A blow on a front wheel of our robot car must not reach the servo's gears. Servo hub and steering horn turn on one axis, and your spring holds them in line until the torque gets too high.

- Hub and horn each carry a wedge-shaped key. Its contact faces for the spring stand at 62° to each other, each set back 0.75 mm from a line through the axis. The keys lie one outside the other: the hub's from 9.8 to 12 mm radius, the horn's from 12.3 to 19 mm.
- The core inside the spring is 14.4 mm in diameter. Flanges leave 8.1 mm of axial room.
- Normal steering needs 0.11 N m. The joint must stay rigid to about 0.2 N m in both directions.
- With the horn forced 45° away, the torque should be near the servo's stall value, 0.4 N m.

Indoor use; 100 a year.

One torsion coil can do this in both directions if its two legs pinch both keys. Whichever way the horn is knocked, it pushes one leg away while the hub's key holds the other.

I coil it from 1.5 mm spring steel wire, 16.5 mm mean diameter, with 3.77 turns in the coil. Its rate is 206,000 × 1.5⁴ / (64 × 16.5 × 3.77) = 262 N mm per radian. Wound 45° tighter than it sits, it opens at 0.21 N m. Another 45° brings 0.41 N m and 32 × 412 / (π × 1.5³) = 1,240 MPa, so the wire must be of high-strength spring grade.

The bore is 15 mm, 0.3 mm clear of the core all round, and the coil grows when the legs part. At 1.6 mm pitch it is 7.5 mm long. The legs turn out through 2 mm bends and reach 15.5 mm radius, across the hub's key and 3.2 mm onto the horn's.

CAD program (FreeCAD, mm):

```python
"""Saver ring. A coil of spring wire: its legs pinch the keys of hub and horn, and part under a blow.

Drawn as it sits on the keys; free, its legs stand 17 degrees apart."""

import math
import FreeCAD as App
import Part
from FreeCAD import Vector

SAVER_D = 18
RING_WIRE, RING_PITCH, RING_TURNS, RING_BEND, RING_REACH = 1.5, 1.6, 4, 2, 15.5
RING_GAP = 62
RING_R = (SAVER_D - RING_WIRE) / 2
RING_LEG_TURN = math.degrees(math.acos(RING_BEND / (RING_R + RING_BEND)))  # from the coil into a leg that points straight out
RING_COIL = 360 * RING_TURNS - RING_GAP - 2 * (90 - RING_LEG_TURN)
RING_LEG = RING_REACH - (RING_R + RING_BEND) * math.sin(math.radians(RING_LEG_TURN))

coil = Part.makeHelix(RING_PITCH, RING_PITCH * RING_COIL / 360, RING_R).Edges[0]
turn = math.radians(RING_LEG_TURN)
legs = []
for end, way in ((coil.FirstParameter, -1), (coil.LastParameter, 1)):
    here, heading = coil.valueAt(end), coil.tangentAt(end) * way
    out = Vector(here.x, here.y, 0).normalize()
    middle, foot = [here + (heading * math.sin(a) + out * (1 - math.cos(a))) * RING_BEND for a in (turn / 2, turn)]
    tip = foot + (heading * math.cos(turn) + out * math.sin(turn)) * RING_LEG
    legs.append((here, middle, foot, tip))

(here_0, middle_0, foot_0, tip_0), (here_1, middle_1, foot_1, tip_1) = legs
wire = Part.Wire([
    Part.LineSegment(tip_0, foot_0).toShape(),
    Part.Arc(foot_0, middle_0, here_0).toShape(),
    coil,
    Part.Arc(here_1, middle_1, foot_1).toShape(),
    Part.LineSegment(foot_1, tip_1).toShape(),
])
profile = Part.Wire([Part.Circle(tip_0, foot_0 - tip_0, RING_WIRE / 2).toShape()])
ring = wire.makePipeShell([profile], True, False)

result = ring
Part.show(result)
```
